An alternator of about 770 kg rests on two rubber mounts, 720 mm apart. Design the foot that sits on each mount; the yearly need is 600.

All positions are from the mount's axis. The mount's top is flat, 44 mm across, with an M16 thread in the middle. Two upright saddle plates, each 10 mm thick, stand on the part across the shaft's direction, with their inner faces 70 mm before and behind the axis. They extend over it to 40 mm outboard and must be joined to it along both faces. An earth lead with an M10 ring lug must be bolted to bare metal between them.

Load: 3.8 kN of weight. At 0.8 g sideways, 6.0 kN acts 280 mm above the mounts and adds 6.0 x 280 / 720 = 2.3 kN, so 6.1 kN in all. The set runs in plant rooms and travels by ship.

The plate is a short bridge: the mount pushes up in the middle, and the saddles hold it down 70 mm to either side. I cut it by laser from 10 mm S235, 190 mm along the shaft and 100 mm across.

Taken as simply supported, 6.1 kN on a 140 mm span bends it with 6.1 x 140 / 4 = 214 N m. At the 17.5 mm mount hole 82.5 mm of width remains, which gives 156 MPa. An 8 mm plate would reach 243 MPa, above the 235 MPa at which S235 yields.

The saddles' outer faces are 80 mm from the axis and the plate ends at 95 mm, so each outer fillet has 15 mm to lie on.

The M10 earth thread is 42 mm along and 25 mm across from the axis, clear of the mount's screw and of the saddles. It is masked when the frame is painted. Both plates have it, so there is only one kind to stock.

The model, in OpenSCAD:

```openscad
// Sole.

$fn = 96;

CLEAR_16 = 17.5;
SADDLE_PITCH = 150;
SOLE_T = 10;
SOLE_EARTH = [42, 25];
eps = 0.01;

// A rectangle, with corners of radius r, about the origin.
module pane(w, h, r) {
    offset(r) square([w - 2 * r, h - 2 * r], center = true);
}

module hole(d, place, depth) {
    translate([place[0], place[1], -eps])
        cylinder(d = d, h = depth + 2 * eps);
}

module sole() {
    difference() {
        linear_extrude(SOLE_T) pane(SADDLE_PITCH + 40, 100, 8);
        hole(CLEAR_16, [0, 0], SOLE_T);
        hole(10, SOLE_EARTH, SOLE_T);  // earth point
    }
}

sole();
```
